Find at least 0.6 kg of lift in the space above the main housing of an underwater vehicle, as high as you can. Two a year, 15 m deep.

The datum is the underside of the beam along the top, with z up and x aft from the middle of the space. The housing is a 160 mm tube along x, its axis at z = −90. Frame plates stand at x = −117 and x = 110. Between them, two screw heads under the beam reach aft to x = −105.7, and from x = 105.5 the tube thickens to 164 mm, which leaves a clear length of 211 mm. Battery boxes leave 140 mm between them.

The beam is 10 mm thick and 52 mm wide. From x = −32 to −12 it widens to 82 mm, stays so to x = 69, and narrows again. A stop knob sits in it at x = 86.5: its 17.3 mm stem comes 2 mm out below, and its 38 mm head starts 20 mm above the datum. Gloved fingers must get under that head. A cover plate over the beam starts at z = 22.

Lift needs volume, and at two a year a slab of rigid closed-cell foam, routed to shape, is the simplest way to fill an odd space. It is bonded to the beam.

The block is 210 × 132 mm and runs from z = −35 to z = 20. Underneath, a hollow of 80.5 mm radius follows the housing with 0.5 mm to spare. That leaves only 9.5 mm of foam over the tube's crown, so most of the volume lies in the two flanks.

On both sides of the beam the foam rises as cheeks, because lift placed higher rights the vehicle better. They stop below the cover plate. The gap between them clears the beam by 1 mm and stays 84 mm wide to the aft end. Beside the knob's head that leaves 23 mm for fingers. A 22 mm hole takes the knob's stem.

The volume is about 0.76 litre. At 100 kg/m³ that lifts 0.76 × 0.9 = 0.68 kg.

CAD program (FreeCAD, mm):

```python
"""Top float. The spine's underside lies on z = 0."""

import FreeCAD as App
import Part
from FreeCAD import Vector

HULL_D = 160
BAND_D = 164
ARCH_WEB = 8
ARCH_R = BAND_D / 2 + ARCH_WEB
SPINE_W = 52
SPINE_BULGE_W = 82
STAR_X = 38
STAR_REACH = 33
KNOB_X = 96
TOP_FLOAT_X, TOP_FLOAT_L, TOP_FLOAT_W, TOP_FLOAT_H, TOP_FLOAT_R, KNOB_ROOM_D = 9.5, 210, 132, 35, HULL_D / 2 + 0.5, 22  # bonded under the spine
CHEEK_H, CHEEK_EDGE, CHEEK_GAP, TOP_FLOAT_CORNER = 20, 10, 1, 12  # it rises on both sides of the spine


def mirrored(half):
    """An outline from its half on the +y side."""
    return [*half, *((x, -y) for x, y in reversed(half))][::-1]


def upright_edges(shape, height):
    return [e for e in shape.Edges if len(e.Vertexes) == 2
            and abs(abs(e.Vertexes[0].Z - e.Vertexes[1].Z) - height) < 1e-4]


BULGE_X0 = STAR_X - STAR_REACH - 8
BULGE_RAMP = 20


def spine_room():
    """The gap between the top float's cheeks: the spine lies in it, and fingers reach the knob."""
    end, step = TOP_FLOAT_L / 2 + 20, BULGE_X0 - TOP_FLOAT_X - CHEEK_GAP
    narrow, wide = SPINE_W / 2 + CHEEK_GAP, SPINE_BULGE_W / 2 + CHEEK_GAP
    outline = mirrored([(-end, narrow), (step - BULGE_RAMP, narrow), (step, wide), (end, wide)])
    points = [Vector(x, y, 0) for x, y in outline]
    room = Part.Face(Part.makePolygon(points + points[:1])).extrude(Vector(0, 0, CHEEK_H))
    return room.makeFillet(12, upright_edges(room, CHEEK_H))


slab = Part.makeBox(TOP_FLOAT_L, TOP_FLOAT_W, TOP_FLOAT_H + CHEEK_H,
                    Vector(-TOP_FLOAT_L / 2, -TOP_FLOAT_W / 2, -TOP_FLOAT_H))
slab = slab.makeFillet(TOP_FLOAT_CORNER, upright_edges(slab, TOP_FLOAT_H + CHEEK_H))
slab = slab.makeFillet(CHEEK_EDGE, [e for e in slab.Edges if e.CenterOfMass.z > CHEEK_H - 0.01])
slab = slab.cut(spine_room())
slab = slab.cut(Part.makeCylinder(KNOB_ROOM_D / 2, TOP_FLOAT_H, Vector(KNOB_X - TOP_FLOAT_X, 0, -TOP_FLOAT_H)))

hull = Part.makeCylinder(TOP_FLOAT_R, TOP_FLOAT_L + 2)
hull.Placement = App.Placement(Vector(-TOP_FLOAT_L / 2 - 1, 0, -ARCH_R), App.Rotation(Vector(0, 1, 0), 90))
slab = slab.cut(hull)

result = slab.removeSplitter()
Part.show(result)
```
